- Turns with a door lever's shaft, carries the return spring along, and stops the lever at 45 degrees either way.
- Datum: shaft axis at the door's face, z outward; angles from the line through one screw boss.
- Shaft: zinc, 15 mm, four keyways 4 mm wide, floors at radius 5.6, at 45, 135, 225 and 315 degrees.
- Axial room: z -1.6 (circlip) to 0.2 (bearing housing). The keyways end at z -0.1, which leaves the keys 1.5 mm, and up to 0.1 mm more as the circlip shifts in its groove.
- Fixed stops: radius 13.5 to 17.3, 20 degrees wide, centred at +105 and -105 degrees.
- Spring: coil outside 26 mm, z 0.1 to 8.4. Its legs run out to radius 21 on both sides of the boss line, inner faces 4.5 and 4.7 mm from it, one low and one high. They leave the coil in outward bends of 2 mm inside radius.
- The boss starts at radius 16.5, or 16.3 at the rose's roof, z 8.6.
- Load: 13.6 N m at the stops, 0.9 N m from the spring, 200,000 swings.
- Quantity: 100,000 a year.

Small contact faces and many swings ask for hard steel: C45 strip, 1.5 mm thick, stamped, toughened and zinc plated.

The disc is 33 mm across. Two gaps of 110 degrees, cut to 12.5 mm radius, straddle the 20 degree stops and leave 45 degrees of swing each way. Both stops bear together: 460 N each on 2.5 x 1.5 mm, or 123 MPa. Four keys, 3.8 mm wide, share the torque on the soft zinc shaft.

The spring's legs lie at different heights, so a flat washer can't push both. A tab 8.2 mm wide is bent up between them to z 8.2, which is 0.4 mm below the roof. Whichever way the lever turns, the tab takes one leg along while the boss holds the other. It stands at 13.9 to 15.4 mm radius, 0.9 mm outside the coil; as it swings, its outer corners pass the boss by only 0.3 mm. Its inside bend radius is 2.3 mm, about 1.5 thicknesses, with relief cuts beside it.

The bends in which the legs leave the coil set the tab's width. A tab that fills the 9.2 mm between the straight legs runs 0.6 mm into the low leg's bend and 0.2 mm into the high one's, which holds the legs off the boss and leaves the lever loose at rest. So the tab's sides stand 3.8 mm from the boss line on the low leg's side and 4.4 mm on the other, and clear both bends by 0.1 mm.

The model, in OpenSCAD:

```openscad
// Drive washer. Its face on the circlip is z 0 here, which is z -1.6 in the brief; x is the boss line.

$fn = 96;

TURN = 45;
DRAFT = 1.5;
PLAY = 0.1;  // a side, between cast and stamped pieces
ROSE_H = 12;
COVER_T = 0.9;
BOSS_W = 9;
POST_ANGLE = 45;
WEB_T = 2.5;
PLATE_H = ROSE_H - COVER_T;
WEB_Z = PLATE_H - WEB_T;
JOURNAL_D = 15;
// four keyways for the drive washer
KEY_W = 4;
KEYWAY_R = 5.6;
WASHER_R = 16.5;
WASHER_ROOT = 12.5;
WASHER_T = 1.5;
WASHER_BEND = 2.3;
TAB_R = 13.9;
STOP_ANGLE = 105;
STOP_SPAN = 20;
COIL_WIRE = 2;
COIL_PITCH = 2.05;
COIL_TURNS = 3;
WASHER_Z = -PLAY - WASHER_T;
TAB_TOP = WEB_Z - 4 * PLAY;
COIL_Z = PLAY + COIL_WIRE / 2;
LEG_SIDES = [for (z = [COIL_Z, COIL_Z + COIL_TURNS * COIL_PITCH]) BOSS_W / 2 + z * tan(DRAFT)];
TAB_SIDES = [3.8, 4.4];  // from the boss line; clear of the bends in which the low and the high leg leave the coil
TAB_W = TAB_SIDES[0] + TAB_SIDES[1];
CORNER = 0.5;

// Points along an arc, from one angle to another.
function arc(radius, start, end, centre = [0, 0]) =
    let (steps = ceil($fn * abs(end - start) / 360))
    [for (i = [0:steps])
        let (angle = start + (end - start) * i / steps)
        centre + radius * [cos(angle), sin(angle)]];

// Part of a ring, between two angles.
module sector(inner, outer, start, end) {
    polygon(concat(arc(outer, start, end), arc(inner, end, start)));
}

module round_outer(r) {
    offset(r = r) offset(delta = -r) children();
}

module round_inner(r) {
    offset(r = -r) offset(delta = r) children();
}

// The drive washer in the flat: a disc with two cutouts whose ends meet the stops, a tab along x, and four keys.
module washer_outline(tab_end) {
    half = TURN + STOP_SPAN / 2;
    relief = TAB_R - WASHER_BEND - 1;
    relief_w = LEG_SIDES[0] + LEG_SIDES[1] + 2 * WASHER_T + 2 * PLAY;

    difference() {
        union() {
            round_inner(CORNER) round_outer(CORNER) difference() {
                circle(r = WASHER_R);
                for (middle = [STOP_ANGLE, -STOP_ANGLE])
                    sector(WASHER_ROOT, WASHER_R + 1, middle - half, middle + half);
                translate([relief, -relief_w / 2])
                    square([WASHER_R, relief_w]);
            }
            // tab
            translate([0, -TAB_SIDES[0]])
                square([tab_end, TAB_W]);
        }
        // bore
        circle(r = JOURNAL_D / 2 + PLAY);
    }
    // keys
    for (i = [0:3])
        rotate(-POST_ANGLE + i * 90)
            translate([KEYWAY_R + PLAY + KEY_W / 2, 0])
                round_outer(0.3)
                    square([KEY_W, KEY_W - 2 * PLAY], center = true);
}

root = TAB_R - WASHER_BEND;
outer_bend = WASHER_BEND + WASHER_T;
tab_height = TAB_TOP - WASHER_Z;

module bent_tab() {
    translate([0, TAB_SIDES[1], 0])
        rotate([90, 0, 0])
            linear_extrude(height = TAB_W)
                polygon(concat(
                    [[root - 1, 0]],
                    arc(outer_bend, -90, 0, [root, outer_bend]),
                    [[TAB_R + WASHER_T, tab_height], [TAB_R, tab_height]],
                    arc(WASHER_BEND, 0, -90, [root, outer_bend]),
                    [[root - 1, WASHER_T]]
                ));
}

union() {
    linear_extrude(height = WASHER_T)
        washer_outline(root);
    bent_tab();
}
```
